On a sputter gun's cathode, six earthed screw heads stand on a live flange, inside a live clamp ring. They must be shut off from that ring, or a discharge may start between them at up to 1,000 V in argon. Distances run forward from the flange's front face.

- Screw heads with their bushes and washers: on a 66 mm circle, 7.5 mm across, 7.6 mm tall.
- Two M3 threads in the flange on the same circle, opposite each other, each midway between two heads.
- Cathode body: 54 mm across for the first 2.2 mm, then 48 mm, then 54 mm again towards the front. The part goes on from the front.
- Clamp ring: 76.4 mm bore. It comes from the front, often and by hand, onto the flange's M78 x 1.5 thread, and should start squarely.
- About 30 mm is free ahead of the flange.
- Vacuum of 1e-7 mbar; baking to 80 °C.
- 200 a year.

One ring covers all six heads and also guides the clamp ring. PEEK insulates and suits vacuum. The ring is turned, then its pockets are milled from the back and the counterbores for its screws from the front.

Each pocket is 8 mm across and 8 mm deep, for a stack 7.5 mm across and 7.6 mm tall. In a 22 mm cover that leaves a 14 mm roof and at least 1 mm of wall towards the clamp ring. A 1 mm hole through each roof lets the pocket pump out.

The 54.1 mm bore slips over the cathode's front and centres on the 54 mm land beside the flange. The outside is 76.1 mm, 0.15 mm a side less than the clamp ring's bore. A cover of 9.5 mm, just long enough for the pockets, would let the clamp ring lean by 0.3 mm in 9.5 mm, about 2°. Across the 78 mm thread that is 2.5 mm, more than one 1.5 mm pitch, so the ring could start crossed. The cover is therefore 22 mm long: the ring slides over all of it before it reaches its thread, and can lean by only 0.8°, or 1.1 mm across the thread. A 0.4 mm chamfer on the front rim helps it on.

Two plain 3.4 mm holes take the M3 screws. Their heads sit in 6 mm counterbores, 12.5 mm deep from the front, so M3 x 16 screws reach 6.5 mm into the flange.

The part in build123d (millimetres):

```python
"""Screw cover. Shuts the earthed screw heads off from the live clamp ring, and guides the ring onto its thread.

The cover's front is at z = 0, and z runs back to the flange's front face at z = 22.
"""

from build123d import *

EDGE = 0.4
M3_CLEAR, M3_SINK = 3.4, 6
SCREWS = 6
CATHODE_PCD = 66
COVER_D, COVER_BORE, COVER_T, COVER_POCKET, COVER_ROOF, COVER_VENT = 76.1, 54.1, 22, 8, 14, 1  # long, to keep the clamp ring's lean under a pitch
COVER_SINK = 12.5  # depth of the screw heads' counterbores
UP = (Align.CENTER, Align.CENTER, Align.MIN)


def disc(d, z0, z1, mode=Mode.ADD):
    with Locations((0, 0, min(z0, z1))):
        Cylinder(d / 2, abs(z1 - z0), align=UP, mode=mode)


def bore(d, z0, z1):
    disc(d, z0, z1, Mode.SUBTRACT)


def bevel(part, size, *rims):
    """Chamfers the circular edges given as (diameter, z)."""
    circles = part.edges().filter_by(GeomType.CIRCLE)
    chamfer([e for e in circles for d, z in rims if abs(e.radius - d / 2) + (e.arc_center - Vector(0, 0, z)).length < 1e-4], size)


def make_ring(outer, inner, length):
    with BuildPart() as p:
        disc(outer, 0, length)
        bore(inner, 0, length)
    return p.part


with BuildPart() as p:
    add(make_ring(COVER_D, COVER_BORE, COVER_T))
    bevel(p, EDGE, (COVER_D, 0))
    with PolarLocations(CATHODE_PCD / 2, SCREWS):
        bore(COVER_POCKET, COVER_ROOF, COVER_T)
        bore(COVER_VENT, 0, COVER_ROOF)
    with PolarLocations(CATHODE_PCD / 2, 2, 90):
        bore(M3_CLEAR, 0, COVER_T)
        bore(M3_SINK, 0, COVER_SINK)

result = p.part
```
